When the keyboard drawer of a robot cell is pulled out, a hand could reach through its opening to the mains wiring behind. Design the piece that shuts that space off.

Datum: the cabinet's front face and the underside of the deck above. Two painted steel hangers carry the drawer's slides. Their outer faces are 429.4 apart, with M4 screws through them 59 below the deck, at 76 and 266 behind the front. You may use those screws. Each hanger has a bend at the top that needs the first 4 mm under the deck. The cabinet's front rail fills the same 4 mm, back to 40 behind the front.

The drawer's front has edges that reach 12 behind the cabinet's face. Its tray ends 292 behind the face, and the tray's underside is 92 below the deck. Wiring runs from 110 below the deck downward. It's hidden, dry and carries no load. 60 a year.

It hangs unseen and only has to be a barrier, so it's 1.5 mm galvanised sheet, laser-cut and folded, with no paint.

The shape is a tray with a floor and three walls, open at the front for the drawer. Its walls are 429.4 apart inside, so they lie against the hangers. Two 4.5 mm holes in each side wall let the slides' own screws hold it, and it needs no fixings of its own.

It begins 13 mm behind the front, 1 mm clear of the drawer's edges, and is 292 deep, which leaves 12 mm behind the tray.

The walls are 98 high. Their top edge stays 5 mm under the deck, 1 mm clear of the front rail and the hangers' bends. The floor lies 103 below the deck, over the wiring and 9.5 mm under the tray.

The hangers are painted, so the slides' screws give no sure contact, and without an earth of its own a chafed mains wire could make the box live under a hand. So the rear wall has a 5.5 mm hole in its middle for an M5 earth screw. The screw's button head lies inside, and takes under 3 of the 12 mm behind the tray. Outside, a nut clamps the ring terminal of an earth wire onto the bare zinc. The wire runs to the cabinet's earth bar. That bar's 12 terminals are all taken, so I've asked the electrical designer for one with 13.

CAD program (FreeCAD, mm):

```python
"""Drawer box."""

import math
import FreeCAD as App
import Part
from FreeCAD import Vector

WAIST = 725
BAR = 40
LOW = (BAR, WAIST - BAR)
SHEET = 1.5
BEND = 1.5
DRAWER_TRAY = (400, 290, 44)
SLIDE = (250, 35, 12.7)
SLIDE_LEVEL = 630
SLIDE_FROM = 46
DECK_T_SHEET = 2
DRAWER_BOX = (13, 292, 98)


def rod(diameter, start, end):
    """A round bar from one point to another."""
    along = Vector(*end) - Vector(*start)
    return Part.makeCylinder(diameter / 2, along.Length, Vector(*start), along)


CLEAR = {3: 3.4, 4: 4.5, 5: 5.5, 6: 6.6, 8: 9, 10: 11, 12: 13.5}
SIDES = {"right": 0, "top": 90, "left": 180, "bottom": 270}


def tray(width, height, flanges, thickness=SHEET, holes=(), hole_size=CLEAR[5]):
    """A folded panel. flanges: depth by side; holes: (side, along it, from the face) through the flanges."""
    radius = max(BEND, thickness)
    outer = radius + thickness
    x0, x1, y0, y1 = [s * (size / 2 - outer * (side in flanges)) for side, s, size in (("left", -1, width), ("right", 1, width), ("bottom", -1, height), ("top", 1, height))]
    face = Part.makeBox(x1 - x0, y1 - y0, thickness, Vector(x0, y0, -thickness))
    folded = []
    middle = math.sqrt(0.5)
    for side, depth in flanges.items():
        edge, spans = {"right": (x1, (y0, y1)), "top": (y1, (-x1, -x0)), "left": (-x0, (-y1, -y0)), "bottom": (-y0, (x0, x1))}[side]
        start = spans[0]
        outer_top = Vector(edge, start, 0)
        outer_middle = Vector(edge + outer * middle, start, -outer + outer * middle)
        outer_end = Vector(edge + outer, start, -outer)
        inner_end = Vector(edge + radius, start, -outer)
        inner_middle = Vector(edge + radius * middle, start, -outer + radius * middle)
        inner_top = Vector(edge, start, -thickness)
        outer_foot = Vector(edge + outer, start, -depth)
        inner_foot = Vector(edge + radius, start, -depth)
        section = Part.Wire([
            Part.Arc(outer_top, outer_middle, outer_end).toShape(),
            Part.LineSegment(outer_end, outer_foot).toShape(),
            Part.LineSegment(outer_foot, inner_foot).toShape(),
            Part.LineSegment(inner_foot, inner_end).toShape(),
            Part.Arc(inner_end, inner_middle, inner_top).toShape(),
            Part.LineSegment(inner_top, outer_top).toShape(),
        ])
        flange = Part.Face(section).extrude(Vector(0, spans[1] - spans[0], 0))
        drills = [rod(hole_size, (edge, along, -deep), (edge + outer, along, -deep)) for where, along, deep in holes if where == side]
        for drill in drills:
            flange = flange.cut(drill)
        folded.append(flange.rotated(Vector(0, 0, 0), Vector(0, 0, 1), SIDES[side]))
    return face.multiFuse(folded).removeSplitter()


SLIDE_HOLES = (-95, 95)
SLIDE_MIDDLE = SLIDE_FROM + SLIDE[0] / 2
DRAWER_BOX_FLOOR = LOW[1] - 1 - DRAWER_BOX[2]


def make_drawer_box():
    """It shuts the drawer's room off from the electrics, and hangs on the slides' screws.
    Drawn upside down about the middle of its floor: z = 0 is the floor's underside, the walls run toward -z, and the back is on +y."""
    front, depth, height = DRAWER_BOX
    width, offset = DRAWER_TRAY[0] + 2 * (SLIDE[2] + DECK_T_SHEET + SHEET), SLIDE_MIDDLE - front - depth / 2
    holes = [(side, s * (offset + at), SLIDE_LEVEL - DRAWER_BOX_FLOOR) for side, s in (("right", 1), ("left", -1)) for at in SLIDE_HOLES]
    box = tray(width, depth, dict.fromkeys(("left", "right", "top"), height), holes=holes, hole_size=CLEAR[4])
    return box.cut(rod(CLEAR[5], (0, 0, -height / 2), (0, depth, -height / 2)))  # for the M5 earth screw, in the rear wall


result = make_drawer_box()
Part.show(result)
```
